An over-centre switch is thrown by a coil spring that must not buckle. Design the guide inside it.

The guide swings on a fixed 9.9 mm post, which is the datum. At its other end is a 9 mm pin on a turning disc. The pin's distance from the post changes from 132.1 mm at OFF to 103 mm at dead centre and 119.3 mm at ON, and back the same way. The guide lies in a 5.6 mm gap between the disc and the pin's head.

The spring is 29 mm outside and 21.8 mm inside. It is to be 79.1 mm long at OFF and 50 mm at dead centre, where it pushes with 510 N. A seat 5 mm thick slides on the guide and carries the spring's moving end. It bears on the pin's 20 mm head and, across the gap, on the disc's end, which is rounded to the same 10 mm radius about the pin. Greased, indoors; 1,000 a year.

At dead centre the pin is 103 mm from the post. Taking off the head's 10 mm radius, the 5 mm seat and 50 mm of spring leaves 38 mm, so the spring's fixed end rests on a shoulder there. The shoulder is 28 mm wide, to reach under the coils on both sides.

The gap suits a flat strip, so I cut the whole guide from 5 mm mild steel instead of turning a rod and adding an eye. Inside the spring it is 18 mm wide; its corners measure 18.7 mm across, clear of the 21.8 mm bore.

The end is a fork with a 10.4 mm slot from 96.1 to 137.1 mm. At dead centre the pin still has 2.4 mm to the slot's bottom, and at OFF the prongs just cover it. The pivot hole is reamed to 10 mm; 510 N on 10 x 5 mm is 10 MPa. Tumbling takes off the burrs that would scrape the seat, and zinc plating finishes it.

The part in OpenSCAD (millimetres):

```openscad
// Spring rod.

$fn = 96;

function polar(radius, angle) = radius * [cos(angle), sin(angle)];

HUB = [130, 237];
CAM_T = 5;
PIN_D = 10;
DEAD_CENTRE = 36;
SPRING_ARM = 292;
ABUTMENT = HUB + polar(195, SPRING_ARM - DEAD_CENTRE);
ROD_PIN = HUB + polar(92, SPRING_ARM);
STRUT = ROD_PIN - ABUTMENT;
ROD_SHOULDER = 38;
ROD_W = 18;

end = norm(STRUT) + 5;
fork = norm(STRUT) - 36;
half = [
    [-11, 7], [-4, 11],
    [ROD_SHOULDER - 8, 14], [ROD_SHOULDER, 14], [ROD_SHOULDER, ROD_W / 2],
    [end, ROD_W / 2], [end, 5.2], [fork, 5.2]
];

linear_extrude(CAM_T)
    difference() {
        polygon(concat(half, [for (i = [len(half) - 1 : -1 : 0]) [half[i][0], -half[i][1]]]));
        circle(d = PIN_D);
    }
```
